- Two of these, side by side, form the foot bearing of a screw actuator that lifts a tow ball.
- Datum: the axis of the 12 mm pin on which the actuator swings.
- The actuator's eye is 29 mm wide and runs between the two lugs.
- Base plate: horizontal, its top 31 mm below the datum and 68 mm long in the actuator's plane. The lugs are fixed to it for good.
- The actuator leans 46 to 56 degrees above the horizontal as it works. Its gear case, wider than the eye, begins 18 mm from the datum along that direction.
- Thrust: 4 kN at most, shared by the pair.
- Inside a hull where some water drips in.
- 80 a year.

Each lug carries 2 kN in its own plane, so a flat plate does the work. It is laser-cut from 5 mm S355 and welded on edge to the base. On the pin's hole the pressure is 2,000 / (12 × 5) = 33 MPa.

The thrust leans, so its horizontal part of 1.4 kN bends the lug 31 mm above the base. I widen the foot to 56 mm, which leaves 6 mm at each end of the base for the weld. The bending stress there is about 17 MPa.

The gear case decides the top. The plate ends 15 mm above the pin with corners rounded to 12 mm. In the directions that the actuator leans, it reaches about 16.6 mm, so the case clears it by 1.4 mm.

The hole is 12.2 mm, drilled through both lugs after welding so that they line up.

The part in CadQuery (millimetres):

```python
"""Foot lug."""

import cadquery as cq

BELLY_Z = 68
FLOOR_T = 6
PAD_T = 10
FLOOR_Z = BELLY_Z + FLOOR_T
PLATE_T = 5
FOOT_Z = 115
PIN_HOLE = 12.2
FOOT_BASE_L = 68

ground, half = FLOOR_Z + PAD_T - FOOT_Z, FOOT_BASE_L / 2 - 6

lug = (
    cq.Workplane("XY")
    .polyline([(-half, ground), (half, ground), (12, 15), (-12, 15)])
    .close()
    .extrude(PLATE_T)
    .edges("|Z")
    .edges(">Y")
    .fillet(12)
    .faces(">Z")
    .workplane(origin=(0, 0, 0))
    .hole(PIN_HOLE)
)

result = lug
```
